What stops a rail carriage from tipping when its long arm jams against the work? This part, one at each corner; eight a year.
- Rail, measured from its centreline and the floor: head 45 wide, top at 55, lower edge at 35, sloping in to a 24 wide web at about 31. The foot spreads below, 15 high at the web.
- It is fixed to a vertical plate across the rail's end view, with M10 threads at ±22, height 108.
- It also carries a rubber rail scraper on two M6 screws at ±18, height 78.
- Uplift is 1.5 kN per corner, from 3,000 N m over a 1 m gauge, shared by two.
- It must not touch the rail in normal running. It goes on from the side with the carriage on its track.
- There is 27 mm between the plate and a sheet hood for this part, the 5 mm scraper and the screw heads.
- Both left and right corners; flying grit.

A flat plate does the whole job: 10 mm S355, laser-cut, then drilled, tapped and zinc-plated. With scraper, washer and M6 head the stack is 22.6 mm, inside the 27 mm. The hole pattern is symmetrical and the scraper threads go right through, so the same piece turned over serves the other hand.

The lip reaches 5.5 mm under the rail head and runs 2 to 3 mm below it. The plate clears the rail's top by 4 mm and the head's side by 6 mm, so it touches only when a wheel lifts.

The neck beside the head is 21.5 mm wide. The head's underside slopes more steeply than the lip, so the lip's tip touches first, 22.25 mm from the neck's middle: 1,500 × 22.25 / 770 = 43 MPa in bending plus 7 MPa in tension. That slope, 4 in 10.5, also pushes the lip sideways with up to 570 N, 28.5 mm below the neck's top: 570 × 28.5 / 770 = 21 MPa more, so 71 MPa in all. The lip's root is 14 mm high and sees about 1,500 × 11.5 / 327 = 53 MPa. S355 yields at 355 MPa. The short overlap is the weak point, so the rail gauge has to be kept.

CAD program (build123d, mm):

```python
"""Hook. Its lip runs 2 to 3 under the rail's head, on the -x side. x is from the rail's centreline, y from the floor."""

import math
from build123d import *

CLEAR = {3: 3.4, 4: 4.5, 5: 5.5, 6: 6.6, 8: 9, 10: 11, 12: 13.5}
RAIL_H = 55
RAIL_HEAD = 45
RAIL_WEB = 24
HOOK_T = 10
HOOK_SCREWS = [(-22, 108), (22, 108)]
SCRAPER_SCREWS = [(-18, 78), (18, 78)]
HUNG = (Align.CENTER, Align.CENTER, Align.MAX)


def top(z):
    return Pos(0, 0, z)


def holes(face, points, d, depth):
    """Plain holes from a face into the piece."""
    with Locations(*[face * Pos(*p) for p in points]):
        Cylinder(d / 2, depth, align=HUNG, mode=Mode.SUBTRACT)


def outline(points, plane=Plane.XY):
    """A face through (x, y) or (x, y, corner radius)."""
    face = Face(Wire.make_polygon([p[:2] for p in points]))
    for p in points:
        if len(p) > 2 and p[2]:
            face = face.fillet_2d(p[2], [min(face.vertices(), key=lambda v: math.dist((v.X, v.Y), p[:2]))])
    return plane * (face if face.normal_at().Z > 0 else -face)


side, lip, over = -RAIL_HEAD / 2 - 6, -RAIL_WEB / 2 - 5, RAIL_H + 4
with BuildPart() as hook:
    extrude(outline([(-50, 20, 6), (lip, 20, 2), (lip, 30.5), (side, 34), (side, over, 3), (39, over, 3), (39, 124, 5), (-39, 124, 5), (-50, 80)]), HOOK_T)
    holes(top(HOOK_T), HOOK_SCREWS, CLEAR[10], HOOK_T)
    holes(top(HOOK_T), SCRAPER_SCREWS, 6, HOOK_T)

result = hook.part
```
